This part gathers the tail electrics of a warehouse robot so that they can be wired on the bench. 300 a year.

All positions: behind the axle / right (+) or left (−) of the centre line / above the floor, in mm.

- Chassis bosses, M5: 256 / ±91 / 48 and 328 / ±106 / 48
- To be cleared by 3: the bosses of the cover's posts, 13 across, at 343 / ±90, which rise to 53
- Power board 80 × 140, centred 295 / +14, on 8 mm M3 standoffs at 71 × 131
- Contactor centred 296 / −76, two M4 screws 52 apart fore and aft
- Cable post, M5: 274 / +90
- Lidar on top: underside at 94, M4 at 348 / ±27
- Rear panel, outer face at 362: three switches and a charging socket, all for 16 mm holes, at ±42 and ±66, height 73
- Charging block on the panel, 160 × 38: M4 screws at ±54, height 62; terminals pass within 50 × 20 about 0 / 73
- A thumb pushes a switch with 50 N

Board and contactor want a floor, switches and charging block an upright panel, and the lidar a shelf. A single sheet with two bends makes all three, so the tail can be built and wired before it goes into the robot.

I use 1.9 mm S355, laser-cut and zinc-plated. A 50 N push at switch height acts 24 mm above the floor sheet. The outer holes stand only 14 mm from the panel's edges, so I count on 14 + 24 = 38 mm of the bend: 1200 N mm on 22.9 mm³ is about 52 MPa, far below the steel's yield of 355.

The floor is 196 mm wide under the board. Two ears reach out to 114 mm each side for the rear bosses. The shelf is 70 mm wide, enough for the lidar's screws.

Holes follow the parts: 16.2 for the switches and the socket, and a rounded 50 × 20 window for the charging terminals. The board's standoffs are pressed into 4.2 mm holes. Self-clinching nuts hold contactor, lidar and cable post, as nobody can hold a loose nut beneath the floor once it is in place. The upper bend is made first.

CAD program (build123d, mm):

```python
"""Rear bracket. Its floor carries the power board and the contactor, its panel the charging block, its top the rear lidar."""

from build123d import *

DECK = 120
FRONT_LIDAR_X = -332
REAR_LIDAR_X = 344
LIDAR_FOOT = 94
PORT_Z = 73
SHEET_T = 1.9
BEND_R = 2.5
CLINCH = {4: (5.4, 7.9), 5: (6.4, 8.7)}  # self-clinching nuts: shank and body
STANDOFF_D = 4.2
POWER_AT, POWER, BOARD_HOLES_IN = (295, 14), (80, 140), 4.5
REAR_BRACKET_X, REAR_BRACKET_Z, REAR_BRACKET_SCREWS = 362, 48, [(256, 91), (328, 106)]
LIDAR_EARS = (4, 27)
CHARGE_BLOCK = (160, 38, 10)
CHARGE_SCREWS = [(-54, -11), (54, -11)]
PANEL_YS = (-66, -42, 42, 66)
TERMINAL_WINDOW = (50, 20)
CONTACTOR_AT = (296, -76)
CONTACTOR_PITCH = (52, 0)
TAIL_POST = (274, 90)
CLEARANCE_HOLE = {3: 3.4, 4: 4.5, 5: 5.5, 6: 6.6, 8: 9}
UP, DOWN = (0, 0, 1), (0, 0, -1)


def both(points):
    """Each point, and its image on the other side of the robot."""
    return [(p[0], side * p[1], *p[2:]) for p in points for side in (-1, 1)]


def pair(middle, pitch):
    return [(middle[0] + side * pitch[0] / 2, middle[1] + side * pitch[1] / 2) for side in (-1, 1)]


def square(half):
    return [(i * half, j * half) for i in (-1, 1) for j in (-1, 1)]


def block(x0, x1, y0, y1, z0, z1, mode=Mode.ADD):
    with Locations(((x0 + x1) / 2, (y0 + y1) / 2, (z0 + z1) / 2)):
        Box(abs(x1 - x0), abs(y1 - y0), abs(z1 - z0), mode=mode)


def turned(profile, places=((0, 0, 0),), along=UP, mode=Mode.ADD):
    """Revolves the profile [(diameter, height), ...] about the way along, at each place."""
    with BuildPart() as body:
        with BuildSketch(Plane.XZ):
            Polygon(*[(d / 2, h) for d, h in profile], align=None)
        revolve(axis=Axis.Z)
    add([Plane(place, z_dir=along) * body.part for place in places], mode=mode)


def rod(d, length, places=((0, 0, 0),), along=UP, mode=Mode.ADD):
    turned([(0, 0), (d, 0), (d, length), (0, length)], places, along, mode)


def drilled(d, depth, places, along=DOWN):
    rod(d, depth, places, along, Mode.SUBTRACT)


def at_height(points, z):
    return [(p[0], p[1], z) for p in points]


def folded(line, thickness=SHEET_T, radius=BEND_R):
    """The section of a bent sheet whose middle follows the points."""
    with BuildSketch() as section:
        with BuildLine():
            FilletPolyline(*line, radius=radius + thickness / 2)
        trace(line_width=thickness)
    return section.sketch


REAR_FEET = at_height(both(REAR_BRACKET_SCREWS), REAR_BRACKET_Z)
HALF_T = SHEET_T / 2
LIDAR_SCREWS = both([(FRONT_LIDAR_X - LIDAR_EARS[0], LIDAR_EARS[1]), (REAR_LIDAR_X + LIDAR_EARS[0], LIDAR_EARS[1])])
CONTACTOR_SCREWS = pair(CONTACTOR_AT, CONTACTOR_PITCH)
REAR_BRACKET_LINE = [(REAR_BRACKET_SCREWS[0][0] - 8, REAR_BRACKET_Z + HALF_T), (REAR_BRACKET_X - HALF_T, REAR_BRACKET_Z + HALF_T), (REAR_BRACKET_X - HALF_T, LIDAR_FOOT - HALF_T), (REAR_BRACKET_X - 24, LIDAR_FOOT - HALF_T)]


def board_holes(size, middle=(0, 0)):
    return [(middle[0] + i * (size[0] / 2 - BOARD_HOLES_IN), middle[1] + j * (size[1] / 2 - BOARD_HOLES_IN)) for i, j in square(1)]


half = [(REAR_BRACKET_LINE[0][0], 98), (319, 98), (319, 114), (336, 114), (336, 101), (332, 97), (332, 86), (338, CHARGE_BLOCK[0] / 2),
        (REAR_BRACKET_X + 9, CHARGE_BLOCK[0] / 2)]  # notched, to stay 3 or more clear of the bosses of the cover's posts
with BuildPart() as bracket:
    extrude(Plane.XZ * folded(REAR_BRACKET_LINE), 120, both=True)
    with BuildSketch() as floor:
        Polygon(*[(x, -y) for x, y in half], *half[::-1], align=None)
        fillet(floor.vertices(), 3)
    extrude(amount=DECK, mode=Mode.INTERSECT)
    for side in (-1, 1):
        block(300, REAR_BRACKET_X, side * 35, side * 120, LIDAR_FOOT - 7, LIDAR_FOOT, Mode.SUBTRACT)
    drilled(CLEARANCE_HOLE[5], SHEET_T, REAR_FEET, UP)
    drilled(STANDOFF_D, SHEET_T, at_height(board_holes(POWER, POWER_AT), REAR_BRACKET_Z), UP)
    drilled(CLINCH[4][0], SHEET_T, at_height(CONTACTOR_SCREWS, REAR_BRACKET_Z), UP)
    drilled(CLINCH[5][0], SHEET_T, [(*TAIL_POST, REAR_BRACKET_Z)], UP)
    drilled(CLINCH[4][0], SHEET_T, at_height(LIDAR_SCREWS[2:], LIDAR_FOOT))
    for d, places in ((16.2, [(y, 0) for y in PANEL_YS]), (CLEARANCE_HOLE[4], CHARGE_SCREWS)):
        drilled(d, SHEET_T, [(REAR_BRACKET_X, y, PORT_Z + z) for y, z in places], (-1, 0, 0))
    with BuildSketch(Plane.YZ.offset(REAR_BRACKET_X)):
        with Locations((0, PORT_Z)):
            RectangleRounded(*TERMINAL_WINDOW, 4)
    extrude(amount=-SHEET_T, mode=Mode.SUBTRACT)

result = bracket.part
```
